A round floor robot of 3.0 kg is carried by this handle, which folds flush into its top; 60,000 are needed a year. Positions are from the robot's centre on the floor: x right, y forward, z up. The pivot axis runs along x at y 29, z 74.5, through two pairs of cheeks centred on x ±84, with 6.2 mm between cheeks 2.4 mm thick; their 4.64 mm bores are closed at the top and open below. Folded, the handle lies on ribs at z 74.5, in a gutter between radii 89.9 and 108.7 about (0, −3), and continues a deck domed to 2,250 mm radius with its crown at z 83. A cover hides the pivots as far forward as y 38. A floor at z 72.3 closes the bores from below; its slots, 6.2 mm wide from y 25 to 50, give free depth to z 50. Raised by 90 degrees, it stops against the cover's underside at z 78.1 and bears a 90 N pull.

The arch has to rise in front of a cover that hides its pivots, so each end becomes a swan neck: down from the pin, round below the cover's edge, and up into the arch.

Each neck carries 45 N. At its lowest point the pull acts 16.3 mm off centre, which gives 734 N mm. A section 8 mm deep and about 5 wide has 53 mm³, so it sees 14 MPa in bending and 1 in tension. Polycarbonate takes that, but each neck has an inner corner where its straight part meets the bend, on the side in tension. Left sharp, it would raise the stress several times, and polycarbonate cracks from such notches. This corner is therefore rounded by 1.5 mm. With the handle raised, the rounding begins at y 38.5, just ahead of the cover's edge, which a much larger one would strike. The stress there is about twice the 14 MPa, or 28, under half of the 60 at which polycarbonate yields, which leaves room for jerks. The necks are 5.4 mm thick at the top and leave 0.4 mm to each cheek; the 4.4 mm pins have 0.24 mm of play.

The arch is 17.6 mm wide, follows the dome, and is hollow underneath with 2 mm side walls, so it moulds without sink marks except over the necks. There a solid root 5.4 mm thick meets a top of 2.6 mm, and a shallow sink will show unless the ends are textured. Its upper edges are rounded by 1.2 mm for the hand. The mould parts at pin height, and two blades of its upper half form the insides of the necks.

The model, in CadQuery:

```python
"""Handle. The arch turns on two swan necks, whose pins lie under the cover."""

import math
import cadquery as cq


def bearing_to(a, b):
    return math.degrees(math.atan2(b[1] - a[1], b[0] - a[0]))


WALL = 2
DRAFT, FINE = 1, 0.6  # degrees; the fine one on tall walls
Z_CROWN = 83
DOME = 2250
ARCH = (0, -3)
HANDLE_R, HANDLE_W, HANDLE_X = 99.4, 17.6, 84
HANDLE_END = (HANDLE_X, ARCH[1] + math.sqrt(HANDLE_R**2 - HANDLE_X**2))
HANDLE_Y, HANDLE_Z, HANDLE_PIN = 29, 74.5, 4.4  # pivot under the cover
NECK_W, NECK_IN, NECK_OUT, SPOKE = 5.4, 12.3, 20.3, 3.5
NECK_SLOT, CHEEK_T = NECK_W / 2 + 0.4, 2.4
NECK_ROUND = 1.5  # in the corner that the pull opens; raised, it just clears the cover's edge


def handle_arch(top, grow=0):
    """The arch with its round ends, from HANDLE_Z up to top; it narrows on the way by the draft angle."""
    angle, half = bearing_to(ARCH, HANDLE_END), HANDLE_W / 2 + grow
    height = top - HANDLE_Z
    half_top = half - height * math.tan(math.radians(DRAFT))
    c, s = math.cos(math.radians(angle)), math.sin(math.radians(angle))
    # across the arch at its right end: x outward, y up
    section = cq.Plane(origin=(*HANDLE_END, HANDLE_Z), xDir=(c, s, 0), normal=(s, -c, 0))
    bow = (
        cq.Workplane(section)
        .polyline([(-half, 0), (half, 0), (half_top, height), (-half_top, height)])
        .close()
        .revolve(180 - 2 * angle, (-HANDLE_R, 0), (-HANDLE_R, 1))
    )
    end = (
        cq.Workplane(section)
        .polyline([(0, 0), (-half, 0), (-half_top, height), (0, height)])
        .close()
        .revolve(180, (0, 0), (0, 1))
    )
    return bow.union(end).union(end.mirror("YZ"))


def neck_slab():
    depth = HANDLE_Z - 50
    half = NECK_W / 2
    half_low = half - depth * math.tan(math.radians(FINE))
    return (
        cq.Workplane("XZ", origin=(HANDLE_X, 0, HANDLE_Z))
        .polyline([(-half, 0), (half, 0), (half_low, -depth), (-half_low, -depth)])
        .close()
        .extrude(-80)
    )


pivot = cq.Workplane("YZ", origin=(0, HANDLE_Y, HANDLE_Z))
quarter = pivot.polyline([(-SPOKE, 0), (0.25 - SPOKE, -25), (25, -25), (25, 0)]).close().extrude(100)
spoke = (
    pivot.polyline([(-SPOKE, 0), (0.15 - SPOKE, -15), (SPOKE + 0.15, -15), (SPOKE, 0)])
    .close()
    .extrude(100)
)
neck = (
    pivot.circle(NECK_OUT)
    .circle(NECK_IN)
    .extrude(100)
    .intersect(quarter)
    .union(spoke)
    .union(pivot.circle(SPOKE).extrude(100))
    .edges(cq.selectors.NearestToPointSelector((50, HANDLE_Y + SPOKE, HANDLE_Z - NECK_IN)))
    .fillet(NECK_ROUND)
    .intersect(neck_slab())
)

# the neck's root widens upward into the arch
root_y0, root_y1 = HANDLE_Y + NECK_IN + 1, HANDLE_Y + NECK_OUT
root_h = 79 - HANDLE_Z
flare = 2 * root_h * math.tan(math.radians(FINE))
root = (
    cq.Workplane("XY", origin=(HANDLE_X, (root_y0 + root_y1) / 2, HANDLE_Z))
    .rect(NECK_W, root_y1 - root_y0)
    .workplane(offset=root_h)
    .rect(NECK_W + flare, root_y1 - root_y0 + flare)
    .loft(ruled=True)
)
pin = (
    cq.Workplane("YZ", origin=(HANDLE_X, HANDLE_Y, HANDLE_Z))
    .circle(HANDLE_PIN / 2)
    .extrude(NECK_SLOT + CHEEK_T + 0.6, both=True)
)
neck = neck.union(root).union(pin)

dome = cq.Workplane("XY", origin=(0, 0, Z_CROWN - DOME)).sphere(DOME)
handle = (
    handle_arch(85)
    .intersect(dome)
    .faces("%SPHERE")
    .edges()
    .fillet(1.2)
    .cut(handle_arch(78.3, -WALL))
    .union(neck)
    .union(neck.mirror("YZ"))
)

result = handle
```
